An operator's stand beside a welding table rests on four of these; a fifth carries a control desk.

Requirements, with heights from the floor:
- Stands on a 12 mm foot plate whose anchor hole is 85 mm from the leg's axis
- Carries a level beam, 80 mm wide, or the desk's plate of 100 × 260 mm, at 1,090 mm
- Up to 3 kN down, from two people and part of the deck, and 500 N sideways at the top
- On two of the five, small cable bridges with flat feet, 8 mm wide, sit on one side at 200, 575 and 950 mm
- Indoors
- 20 a year

Sideways load decides, not weight. As a free post the leg sees 500 N × 1.08 m = 540 N m. An 80 × 80 × 4 mm hollow section takes that with 19 MPa and gives less than 1 mm at the top, so the stand feels firm. The 3 kN from above add under 3 MPa.

The square section has the same width as the beam on it, so the weld runs along matching sides. Its flat faces take the cable bridges without shaping, which a round tube would need. Half its width is 40 mm, which leaves the anchor at 85 mm free for a spanner.

It is sawn square to 1,078 mm, the height between foot plate and beam, from S235. There are no holes. Foot and top are welded on, and the stand is painted afterwards.

The model, in build123d:

```python
"""Stand leg, drawn lying down: x points up the leg, and x = 0 is its lower end, on the foot plate, 12 mm above the floor."""

import math
from build123d import *

def face(way, level=0):
    """The plane at that coordinate, looking along way ("+X" to "-Z")."""
    axis = "XYZ".index(way[1])
    normal = [(way[0] == "+") * 2 - 1 if k == axis else 0 for k in range(3)]
    return Plane([level * (k == axis) for k in range(3)], x_dir=(0, 1, 0) if axis == 0 else (1, 0, 0), z_dir=normal)


def on(way, level, points=((0, 0),)):
    """Places on a face; each point gives the two other coordinates in the order x, y, z."""
    plane, axis = face(way), "XYZ".index(way[1])
    return [Plane((*p[:axis], level, *p[axis:]), x_dir=plane.x_dir, z_dir=plane.z_dir).location for p in points]


POST = 80
POST_WALL = 4
STAND_Z = 1180
STAND_T = 10


def rounded_path(points, radii, closed):
    """Straights through the points, with an arc at each corner that has a radius."""
    points, stops = [Vector(p) for p in points], []
    for k, (here, radius) in enumerate(zip(points, radii)):
        if not radius:
            stops.append([here])
            continue
        back, ahead = (points[k - 1] - here).normalized(), (points[(k + 1) % len(points)] - here).normalized()
        half = math.acos(back.dot(ahead)) / 2
        middle = here + (back + ahead).normalized() * (radius / math.sin(half) - radius)
        stops.append([here + back * (radius / math.tan(half)), middle, here + ahead * (radius / math.tan(half))])
    edges = []
    for k, stop in enumerate(stops):
        if len(stop) == 3:
            edges.append(Edge.make_three_point_arc(*stop))
        following = stops[(k + 1) % len(stops)][0]
        if (closed or k < len(stops) - 1) and (following - stop[-1]).length > 1e-6:
            edges.append(Edge.make_line(stop[-1], following))
    return Wire(edges)


def outline(way, level, points, inset=0):
    """A face inside the corners (u, v) or (u, v, radius), drawn in by inset all round."""
    flat = [Vector(p[0], p[1]) for p in points]
    sense = math.copysign(1, sum(a.cross(b).Z for a, b in zip(flat, flat[1:] + flat[:1])))
    moved, radii = [], []
    for k, here in enumerate(flat):
        a, b = (here - flat[k - 1]).normalized(), (flat[(k + 1) % len(flat)] - here).normalized()
        spot = here + Vector(-a.Y - b.Y, a.X + b.X) * (sense * inset / (1 + a.dot(b)))
        moved.append((spot.X, spot.Y))
        radii.append(max(points[k][2] - inset * sense * math.copysign(1, a.cross(b).Z), 0.5) if len(points[k]) > 2 else 0)
    return Face(rounded_path([place.position for place in on(way, level, moved)], radii, True))


def oblong(u0, u1, v0, v1, *radius):
    return [(u0, v0, *radius), (u1, v0, *radius), (u1, v1, *radius), (u0, v1, *radius)]


def done(piece, **stock):
    """The finished shape, which carries its blank, its cuts and the sizes of its stock."""
    part = piece.part
    part.blank, part.cuts, part.stock = getattr(piece, "blank", None), getattr(piece, "cuts", []), stock
    return part


def box_tube(axis, width, height, wall, start, end, mitres=(0, 0)):
    """Hollow section along an axis; width lies along the next axis, and the mitres slope across it."""
    plane = {"X": Plane.YZ, "Y": Plane.ZX, "Z": Plane.XY}[axis]
    rim = oblong(-width / 2, width / 2, -height / 2, height / 2, 2 * wall)
    section = Face(outline("+Z", start - width, rim).outer_wire(), [outline("+Z", start - width, rim, wall).outer_wire()])
    first, last = (math.tan(math.radians(m)) * width for m in mitres)
    between = outline("+Y", -height, [(-width, start - first), (width, start + first), (width, end + last), (-width, end - last)])
    add(Solid.extrude(section, (0, 0, end - start + 2 * width)).moved(plane.location))
    add(Solid.extrude(between, (0, 2 * height, 0)).moved(plane.location), mode=Mode.INTERSECT)
    return {"axis": axis, "section": {"type": "box", "w": width, "h": height, "wall": wall, "r": 2 * wall}, "from": start, "to": end,
            "start": {"mitre": mitres[0]}, "end": {"mitre": mitres[1]}}


width = POST
height = POST
wall = POST_WALL
start = 0
end = STAND_Z - STAND_T - POST - 12
mitres = (0, 0)

with BuildPart() as tube:
    stock = box_tube("X", width, height, wall, start, end, mitres)

result = done(tube, **stock)
```
